We need the wheel centre for a 470 g indoor robot car, 2,000 a year. Measure depths inward from the wheel's outer face.

It goes on a plastic gear-motor shaft, 5.4 mm in diameter with two flats 3.7 mm apart. The shaft's end is at depth 12 and the chassis wall at 19.5. A 2.2 mm tapping screw with a 4.2 mm head enters the shaft's end and holds the wheel on.

A rubber tyre, 15 mm wide and 64 mm across, is stretched over it by hand. The tyre needs a raised seat 60 mm in diameter from depth 2.5 to 12.5, and a 53 mm seat on either side for its beads.

The motor stalls at 0.078 N m. A hand pushing on the car puts up to 19 N on one wheel. Mould tools must stay small and simple.

At 2,000 a year a small two-part mould pays, and ABS is tough enough for the hub. At stall the shaft's flats push with about 0.078 N m / 2.6 mm = 30 N, spread over 6.8 mm of socket.

- The hub ends at depth 18.8, 0.7 mm short of the chassis wall. A 2 mm floor takes the screw, whose head sits in a 4.8 mm well.
- The 60 mm seat is a skirt 1.5 mm thick with an open groove behind it, since a solid step 3.5 mm high would sink. The rear bead hooks behind the skirt's end.
- The mould parts on the seat at depth 4.1. The outside opens forward in front of that line and backward behind it, with 1 degree of draft on the skirt and barrel, so no side cores are needed. The gate is on the seat, hidden by the tyre.
- The web is 1.8 mm thick with ribs behind it, and is pierced by eight egg-shaped openings.

The part in build123d (millimetres):

```python
"""Rim."""

import math
from build123d import *

SIDES = (-1, 1)  # the two flanks of an egg-shaped opening
TYRE_W = 15
TYRE_WALL = 2.5
TRACK = 113
RIM_R, RIM_WALL, RIM_LIP_R = 26.5, 1.6, 24
BAND_R = 30
WEB_DEPTH, WEB_T = 3.4, 1.8
RIB_T, RIB_H = 1.2, 4
BOSS_R, BOSS_DEPTH = 7.5, 1.6
HUB_R, HUB_DEPTH, HUB_FLOOR_T, HUB_WELL_R = 4.4, 18.8, 2, 2.4
EGGS, EGG_AT, EGG_R, EGG_TIP_R, EGG_LONG, EGG_DEPTH, EGG_WALL = 8, 15.4, 3.6, 2, 3.6, 9, 1.1
EGG_TURN = 8
MOULD_DRAFT = 1
WHEEL_FACE_Y = (TRACK + TYRE_W) / 2
SHEET = 1.5
CHASSIS_W = 89
WALL_Y = CHASSIS_W / 2
GEARBOX_T = 18.8
SHAFT_D, SHAFT_FLATS, SHAFT_OUT = 5.4, 3.7, 9
MOTOR_Y = WALL_Y - SHEET - GEARBOX_T / 2
SLOPE = math.tan(math.radians(MOULD_DRAFT))
SHAFT_END_DEPTH = WHEEL_FACE_Y - (MOTOR_Y + GEARBOX_T / 2 + SHAFT_OUT)
HUB_FLOOR_DEPTH = SHAFT_END_DEPTH - HUB_FLOOR_T
BAND_DEPTH = TYRE_WALL + RIM_WALL  # the rim's parting line


def egg_sketch(grow=0):
    """One opening of the rim, its point toward the hub."""
    flank = (EGG_LONG**2 + EGG_R**2 - EGG_TIP_R**2) / (2 * (EGG_R - EGG_TIP_R))
    tip, r = Vector(EGG_AT - EGG_LONG, 0), EGG_R + grow
    meets = [tip + (tip - Vector(EGG_AT, -s * (flank - EGG_R))).normalized() * (EGG_TIP_R + grow) for s in SIDES]
    with BuildSketch() as egg:
        with BuildLine():
            ThreePointArc((EGG_AT, -r), (EGG_AT + r, 0), (EGG_AT, r))
            TangentArc((EGG_AT, r), meets[1], tangent=(-1, 0))
            ThreePointArc(meets[1], tip - Vector(EGG_TIP_R + grow, 0), meets[0])
            TangentArc((EGG_AT, -r), meets[0], tangent=(-1, 0))
        make_face()
    return egg.sketch


def egg_prism(top, grow, depth):
    """The egg from z = top down to -depth, narrowing by the draft."""
    with BuildPart() as prism:
        loft([Pos(0, 0, top) * egg_sketch(grow + (top + depth) * SLOPE), Pos(0, 0, -depth) * egg_sketch(grow)], ruled=True)
    return prism.part


def shaft_sketch(play=0):
    """The two-flat shaft of a TT gear motor."""
    with BuildSketch() as shaft:
        Circle((SHAFT_D + play) / 2)
        Rectangle(SHAFT_FLATS + play, 2 * SHAFT_D, mode=Mode.INTERSECT)
    return shaft.sketch


skirt, under, bore = TYRE_W - TYRE_WALL, WEB_DEPTH + WEB_T, RIM_R - RIM_WALL
lean, long_lean = (skirt - BAND_DEPTH) * SLOPE, (TYRE_W - BAND_DEPTH) * SLOPE
collar, opening = egg_prism(-WEB_DEPTH - 0.5, EGG_WALL, EGG_DEPTH), egg_prism(0, 0, EGG_DEPTH)
socket = [Pos(0, 0, -SHAFT_END_DEPTH) * shaft_sketch(), Pos(0, 0, -HUB_DEPTH) * shaft_sketch(0.15)]
with BuildPart() as rib:
    with BuildSketch(Plane.YZ.offset(HUB_R - 0.6)):
        with Locations((0, -WEB_DEPTH)):
            Trapezoid(RIB_T, RIB_H, 90 - MOULD_DRAFT, rotation=180, align=(Align.CENTER, Align.MIN))
    extrude(amount=bore - HUB_R + 1.2)
with BuildPart() as rim:
    with BuildSketch(Plane.XZ) as section:
        Polygon((HUB_WELL_R + 0.15, -BOSS_DEPTH), (BOSS_R, -BOSS_DEPTH), (BOSS_R + 0.6, -WEB_DEPTH), (RIM_LIP_R - 2.8, -WEB_DEPTH), (RIM_LIP_R - 2, -2.3),  # dish
                (RIM_LIP_R - 0.4, -2.1), (RIM_LIP_R, 0), (RIM_R, 0), (RIM_R, -TYRE_WALL),  # lip
                (BAND_R, -TYRE_WALL), (BAND_R, -BAND_DEPTH), (BAND_R - lean, -skirt), (BAND_R - 1.5 + lean, -skirt), (BAND_R - 1.5, -BAND_DEPTH),  # band
                (RIM_R + 0.1, -BAND_DEPTH), (RIM_R + 0.1 - long_lean, -TYRE_W), (bore + long_lean, -TYRE_W), (bore, -BAND_DEPTH),  # barrel
                (RIM_LIP_R - 1.4, -BAND_DEPTH), (RIM_LIP_R - 2.2, -under), (BOSS_R - 0.7, -under), (BOSS_R - 1.3, -BOSS_DEPTH - WEB_T),
                (HUB_R, -BOSS_DEPTH - WEB_T), (HUB_R - 0.25, -HUB_DEPTH), (1.2, -HUB_DEPTH), (1.2, -HUB_FLOOR_DEPTH), (HUB_WELL_R, -HUB_FLOOR_DEPTH), align=None)  # hub
        fillet([v for v in section.vertices() if v.Y > -BOSS_DEPTH - 0.01], 0.5)
        fillet([v for v in section.vertices() if -under - 0.01 < v.Y < 0.01 - WEB_DEPTH and v.X < BAND_R - 1], 0.4)
    revolve(axis=Axis.Z)
    with PolarLocations(0, EGGS, EGG_TURN):
        add([collar, rib.part])
        add(opening, mode=Mode.SUBTRACT)
    fillet([e for e in rim.edges() if abs(e.center().Z + WEB_DEPTH) < 0.01 and e.geom_type != GeomType.LINE and e.length < 4 * EGG_R and abs((e @ 0.5).length - EGG_AT) < EGG_LONG + EGG_TIP_R], 0.5)
    loft(socket, ruled=True, mode=Mode.SUBTRACT)
    chamfer(rim.faces().sort_by(Axis.Z)[0].inner_wires()[0].edges(), 0.4)

result = rim.part
```
